A heating circulator's fixed body bolts between two pipe flanges, surrounds the impeller and carries the motor. Distances count from where shaft and pipe cross at right angles.

1. Pipe faces: inlet at 72 mm, outlet 93.1 mm the other way. Each takes two 7/16 in bolts 80 mm apart, heads 17.5 mm across corners, tightened with one spanner, and a rubber gasket 57.6 x 50 x 3 mm, squeezed 20%.
2. Impeller: 69 mm across, rim 7 to 16.5 mm behind, 32 mm eye in front, turning clockwise seen from the front. Its 38 mm neck ring seats 10 mm in front.
3. Motor: joint 32 mm behind, 97.9 mm spigot, clamping seat 26 mm behind. Four M6 screws on a 77 mm square.
4. Outlet check valve: 31.8 mm across, 28.5 mm long, 33 mm when open, kept by a 32 mm bore circlip.
5. Closed-loop water, 2 to 110 °C, 10 bar.
6. 100,000 a year.

The inlet must cross the front and turn back into the eye, while the outlet leaves from round the impeller. Sand casting makes these passages with one core, and grey iron suits a closed loop.

The spiral's wall starts about 3 mm from the impeller and ends 10 mm from it, so the passage grows as water gathers. The valve's bore begins 59.5 mm from the shaft. That holds the open stem inside the pipe face and leaves the outlet 25 mm to reach the pipe's axis. A 25 mm throat leaves a shoulder for the valve to rest on.

The bolt slots are 13 mm wide and open outward, so a cutter can reach behind the flange. It mills seats 17 mm wide, in which a 17.5 mm head can't turn.

Pressure on the 98 mm register gives 1 MPa × π/4 × 98² = 7.5 kN, or 1.9 kN a screw. Each lug is tapped 10.6 mm deep.

CAD program (build123d, mm):

```python
"""Volute."""

import functools
import math
from build123d import *

DRAFT = math.tan(math.radians(1))
FACE_TO_FACE, INLET_X = 165.1, 72
OUTLET_X = INLET_X - FACE_TO_FACE
FLANGE_L, FLANGE_W, FLANGE_T = 96, 69, 10
RIB_GAP, HEAD_PAD = 16.4, 1.5  # as cast, with a pad between the ribs for each bolt's seat
BOLT_CENTRES, BOLT_SLOT = 80, 13
HEAD_SEAT_W, HEAD_SEAT_T, HEAD_SEAT_Z = 17, 9.3, BOLT_CENTRES / 2 - 2  # holds a bolt's head of 15.9 across flats and 17.5 across corners
RAISED_D, GROOVE_ID, GROOVE_OD = 65.5, 45, 57
GROOVE_DEPTH = 2.4
PAD, RING_D, LUG_Y, JOINT_Y = 92, 106, 15, 32
SCROLL_R, SCROLL_CENTRE = 46.5, (-1.5, 0, -1)
BARREL_D, BARREL_X, SEAM_W, SEAM_H = 39, -55.5, 0.8, 0.35
INLET_SKIN = [(-21, -9, 1, -6, 6, 2), (-18.5, -18, 3, -11.5, 11.5, 2.1), (-13, -27, 4, -16.5, 16.5, 2.2),
              (-5, -35, 4, -19.5, 19.5, 2.3), (6, -40.5, 4, -20.5, 20.5, 2.4), (18, -42.5, 4, -21, 21, 2.4),
              (30, -42, 12, -21.5, 21.5, 2.4), (41, -39.5, 20, -22, 22, 2.4), (50, -33, 22, -23, 23, 2.2),
              (56, -26.5, 22.5, -23, 23, 2), (61, -24, 23, -23.5, 23.5, 2), (66, -23.5, 23, -23.5, 23.5, 2)]
OUTLET_SKIN = [(-58, -17.5, 17.5, -17.5, 17.5, 2), (-52, -17.5, 20, -17.5, 17.5, 2), (-46, -16, 23, -19, 16, 2.2),
               (-40, -13, 25, -25, 13, 2.8), (-34, -9.5, 25, -32, 10, 3.4), (-28, -5, 24, -36, 7, 3.4)]
PORT_R, THROAT_R = 16.5, 12.5
INLET_WAY = [(-12, -19, -12, -6, 6, 2), (-8, -26, -11, -11.5, 11.5, 2.2), (-2, -31.5, -11, -14.5, 14.5, 2.3),
             (7, -36, -11, -16, 16, 2.4), (18, -38, -14, -16.5, 16.5, 2.4), (30, -37, -10, -16.5, 16.5, 2.2),
             (40, -34.5, -7.5, -16.5, 16.5, 2.2), (48, -29, 0, -17, 17, 2.2), (55, -21, 10, -17, 17, 2),
             (62, -17, 15, -16.5, 16.5, 2), *[(x, -PORT_R, PORT_R, -PORT_R, PORT_R, 2) for x in (68, 73, 78)]]
OUTLET_WAY = [(-62, -THROAT_R, THROAT_R, -THROAT_R, THROAT_R, 2), (-54, -12.5, 14, -12.5, 12, 2), (-47, -11, 17.5, -14, 9, 2.2),
              (-41, -8.5, 20.5, -18.5, 4, 2.5), (-35, -4.5, 22, -25, 0, 2.8), (-28, -2, 22, -30, -4, 2.8)]
CHAMBER_Y, CUTWATER_R, CUTWATER_ANGLE, SPIRAL_GROWTH = -3, 37.5, 170, 7  # the spiral ends 10 x 29 beyond the impeller
REGISTER_D = 98
SEAT_Y = 26
NECK_D, NECK_Y, EYE_D = 38, -10, 32
VALVE_D, VALVE_X, VALVE_LEAD = 32, -59.5, 1
KEEPER_Z = 28.7
KEEPER_GROOVE = 33.7
KEEPER_SLOT = 1.3
SCREW_SQUARE, SCREW_TAP, SCREW_DRILL = 77, 10.6, 12.2  # four M6
VALVE_BORE = 21
PORTS = [Location((OUTLET_X, 0, 0), (0, 0, 180)), Location((INLET_X, 0, 0))]
CORNERS = [(x * SCREW_SQUARE / 2, z * SCREW_SQUARE / 2) for x, z in ((1, 1), (-1, 1), (-1, -1), (1, -1))]
CUT = Mode.SUBTRACT


def across(y):
    """The plane square to the shaft at y, facing the front."""
    return Plane.XZ.offset(-y)


def outline(*corners):
    """A face through corners (u, v), or (u, v, radius) where they are rounded."""
    with BuildSketch() as flat:
        with BuildLine():
            FilletPolyline([c[:2] for c in corners], radius=[sum(c[2:]) for c in corners], close=True)
        make_face()
    return flat.sketch


def turned(*corners, axis=Axis.Z, arc=360):
    """An outline of (radius, height) revolved about the axis."""
    with BuildPart() as body:
        with BuildSketch(Plane.XZ if axis == Axis.Z else Plane.XY if axis == Axis.Y else Plane.YX):
            add(outline(*corners))
        revolve(axis=axis, revolution_arc=arc)
    return body.part


def ring(outer, inner, length):
    with BuildPart() as body:
        with BuildSketch():
            Circle(outer / 2)
            Circle(inner / 2, mode=CUT)
        extrude(amount=length)
    return body.part


def duct(rows):
    """A smooth body along x; fullness 2 is an ellipse, more is squarer."""
    ways, sections = [(math.cos(k * math.pi / 8), math.sin(k * math.pi / 8)) for k in range(16)], []
    for x, y0, y1, z0, z1, n in rows:
        middle = Vector(x, (y0 + y1) / 2, (z0 + z1) / 2)
        points = [middle + Vector(0, (y1 - y0) * c, (z1 - z0) * s) / 2 / (abs(c) ** n + abs(s) ** n) ** (1 / n) for c, s in ways]
        seam = [(points[1] - points[-1]) / 2] * 2
        sections.append(Wire(Edge.make_spline(points + points[:1], seam, parameters=list(range(17)), scale=False)))
    return Solid.make_loft(sections)


def flange_plate():
    """A pipe flange with its raised face on x = 0 and two open bolt slots."""
    tip, side, slot = FLANGE_L / 2, FLANGE_W / 2, BOLT_SLOT / 2
    half = [(side, 0, 40), (side - 0.3, 11.5, 6), (14, tip, 2), (-14, tip, 2), (0.3 - side, 11.5, 6)]
    bolt, past = BOLT_CENTRES / 2, tip + 1
    with BuildPart() as flange:
        with BuildSketch(Plane.YZ):
            add(outline(*half, *[(-y, -z, r) for y, z, r in half]))
        extrude(amount=-12)
        with BuildSketch(Plane.XZ):  # it thins toward both tips
            add(outline((-0.6, 0, 60), (-3.7, past), (0.5 - FLANGE_T, past), (-0.5 - FLANGE_T, 0, 100), (0.5 - FLANGE_T, -past), (-3.7, -past)))
        extrude(amount=side + 1, both=True, mode=Mode.INTERSECT)
        fillet(flange.edges().filter_by(Axis.X, reverse=True).filter_by(lambda e: e.center().length > 30), 1.2)
        with BuildSketch(Plane.YZ):
            add(outline((-slot, bolt), (slot, bolt), (slot + 0.5, past), (-slot - 0.5, past)))
            with Locations((0, bolt)):
                Circle(slot)
            mirror(about=Plane.XZ)
        extrude(amount=-20, mode=CUT)
        add(turned((0, 0), (RAISED_D / 2, 0), (RAISED_D / 2 + 0.5, -5), (0, -5), axis=Axis.X))
    return flange.part


def flange_ribs():
    """The ribs brace the flange and keep the bolts' heads from turning."""
    with BuildPart() as ribs:
        for z, height, outer in ((9, 20.6, 17), (FLANGE_L / 2 - 0.8, 13.2, 13.25)):
            inner = RIB_GAP / 2 + (z - BOLT_CENTRES / 2) * DRAFT
            with BuildSketch(Plane.XY.offset(z)):
                add(outline((-6, inner), (-6, outer), (-height, outer - 0.5, 1.6), (-height, inner, 1.3)))
        loft()
        fillet(ribs.edges().group_by(Axis.Z)[-1].sort_by(Axis.X)[:-1], 1)
        mirror(about=Plane.XY)
        mirror(about=Plane.XZ)
    return ribs.part


def head_seats():
    """Milled between the ribs, so that the bolts' heads bear flat and don't wedge the ears apart."""
    with BuildPart() as seats:
        with BuildSketch(Plane.YZ.offset(-HEAD_SEAT_T)):
            SlotCenterPoint((0, FLANGE_L / 2), (0, HEAD_SEAT_Z), HEAD_SEAT_W)
            mirror(about=Plane.XZ)
        extrude(amount=-FLANGE_T)
    return seats.part


def lug_pad():
    """The lugs on the inlet side are thicker, round a clamping seat in each corner."""
    edge = PAD / 2 - 0.8
    with BuildPart() as pad:
        with BuildSketch(across(LUG_Y + 4).rotated((-1.5, 0, 0))):
            add(outline((18, 14), (edge + 0.4, 14), (edge, 34.5, 2), (33.5, 34.5, 1), (33.2, 45, 2), (18, 42)))
        extrude(amount=7.5, taper=4)
        fillet(pad.faces().sort_by(Axis.Y)[0].edges(), 1.2)
        mirror(about=Plane.XY)
    return pad.part


@functools.cache
def volute_skin():
    """The outside of the casting, running on past the joint face."""
    back, side = JOINT_Y + 16, FLANGE_W / 2
    plate, ribs = flange_plate(), flange_ribs()
    pads = Pos(-HEAD_PAD, 0) * plate & Pos(-FLANGE_T, 0) * Box(6, RIB_GAP + 2, FLANGE_L - 4, mode=Mode.PRIVATE)
    with BuildPart() as skin:
        with BuildSketch(across(back)) as plan:  # ring and four lugs
            add(outline((0, 0), (PAD / 2 + 0.4, 0), (PAD / 2 - 0.6, PAD / 2 + 1, 8), (0, PAD / 2 - 5)))
            mirror(about=Plane.YZ)
            mirror(about=Plane.XZ)
            Circle(RING_D / 2)
            fillet([v for v in plan.vertices() if abs(Vector(v).length - RING_D / 2) < 0.01 and abs(v.Y) > 1], 5)
        extrude(amount=back + 5)
        add(turned((0, LUG_Y - 2), (70, LUG_Y + 0.5), (70, back), (0, back), axis=Axis.Y), rotation=(0, -90, 0), mode=Mode.INTERSECT)
        fillet(skin.faces().filter_by(GeomType.CONE).edges().filter_by_position(Axis.Y, LUG_Y - 0.5, LUG_Y + 3), 2)
        with Locations(Location(SCROLL_CENTRE, (0, -90, 0))):  # scroll and the hub round the eye
            add(turned((0, -14), (27, -13, 3), (29.5, -9, 3), (SCROLL_R, -7, 7), (SCROLL_R, SEAT_Y), (0, SEAT_Y), axis=Axis.Y))
        fillet(skin.edges(Select.NEW), 2.7)
        for rows in (INLET_SKIN, OUTLET_SKIN):
            add(duct(rows))
            fillet(skin.edges(Select.NEW), 2)
        add(turned((0, BARREL_X + 3), (BARREL_D / 2 - 3, BARREL_X + 3), (BARREL_D / 2, BARREL_X, 2),
                   (BARREL_D / 2, OUTLET_X + 6), (0, OUTLET_X + 6), axis=Axis.X))
        fillet(skin.edges(Select.NEW), 1.5)
        for port in PORTS:
            add(port * plate)
            fillet(skin.edges(Select.NEW), 4)
            add(port * ribs)
            fillet(skin.edges(Select.NEW).filter_by_position(Axis.Z, -BOLT_CENTRES / 2, BOLT_CENTRES / 2), 1.5)
            add(port * pads)
        with Locations(*PORTS), Locations((3 - FLANGE_T, 0, 0)):  # half-round bosses across the flanges' backs
            add(turned((0, 0.4 - side), (6.5, 0.6 - side, 1.2), (6.5, side - 0.6, 1.2), (0, side - 0.4), axis=Axis.Y))
        add(lug_pad())
        parting = Pos((INLET_X + OUTLET_X) / 2, -30) * Box(FACE_TO_FACE - 2 * FLANGE_T - 8, 60, SEAM_W, mode=Mode.PRIVATE)
        add(Pos(0, -SEAM_H) * (skin.part & parting))  # the mould's seam
    return skin.part


@functools.cache
def waterway():
    """Inlet duct, eye, outlet and the spiral, which is open toward the motor"""
    spiral = [Vector(CUTWATER_R + SPIRAL_GROWTH * k / 10, 0).rotate(Axis.Z, CUTWATER_ANGLE - 33 * k) for k in range(11)]
    with BuildPart() as water:
        with BuildSketch(across(CHAMBER_Y)) as plan:
            with BuildLine():
                Spline(spiral)
                Line(spiral[-1], spiral[0])
            make_face()
            fillet(plan.vertices(), 5)
        extrude(amount=CHAMBER_Y - JOINT_Y)
        fillet(water.edges().group_by(Axis.Y)[0], 3)
        add(turned((0, -22), (EYE_D / 2, -22, 10), (EYE_D / 2, 5), (0, 5), axis=Axis.Y))
        add(duct(INLET_WAY))
        add(duct(OUTLET_WAY))
    return water.part


with BuildPart() as volute:
    add(volute_skin())
    with BuildSketch(across(JOINT_Y)):
        Rectangle(RING_D + 2, RING_D + 2)
    extrude(amount=-20, mode=CUT)
    add(waterway(), mode=CUT)
    add(turned((0, NECK_Y), (NECK_D / 2, NECK_Y), (NECK_D / 2, SEAT_Y), (REGISTER_D / 2, SEAT_Y),
               (REGISTER_D / 2, JOINT_Y + 1), (0, JOINT_Y + 1), axis=Axis.Y), mode=CUT)
    add(turned((0, VALVE_X), (VALVE_D / 2, VALVE_X), (VALVE_D / 2, OUTLET_X + VALVE_LEAD), (VALVE_D / 2 + VALVE_LEAD, OUTLET_X),
               (0, OUTLET_X), axis=Axis.X), mode=CUT)
    with Locations((VALVE_X - KEEPER_Z, 0)):
        add(ring(KEEPER_GROOVE, VALVE_BORE, KEEPER_SLOT), rotation=(0, -90, 0), mode=CUT)
    with Locations(*PORTS):
        add(ring(GROOVE_OD, GROOVE_ID, GROOVE_DEPTH), rotation=(0, -90, 0), mode=CUT)
        add(head_seats(), mode=CUT)
    with Locations([(x, JOINT_Y, z) for x, z in CORNERS]):
        add(turned((0, 0), (3, 0), (3, -SCREW_TAP), (2.5, -SCREW_TAP), (2.5, -SCREW_DRILL), (0, -SCREW_DRILL - 0.9), axis=Axis.Y), mode=CUT)

result = volute.part
```
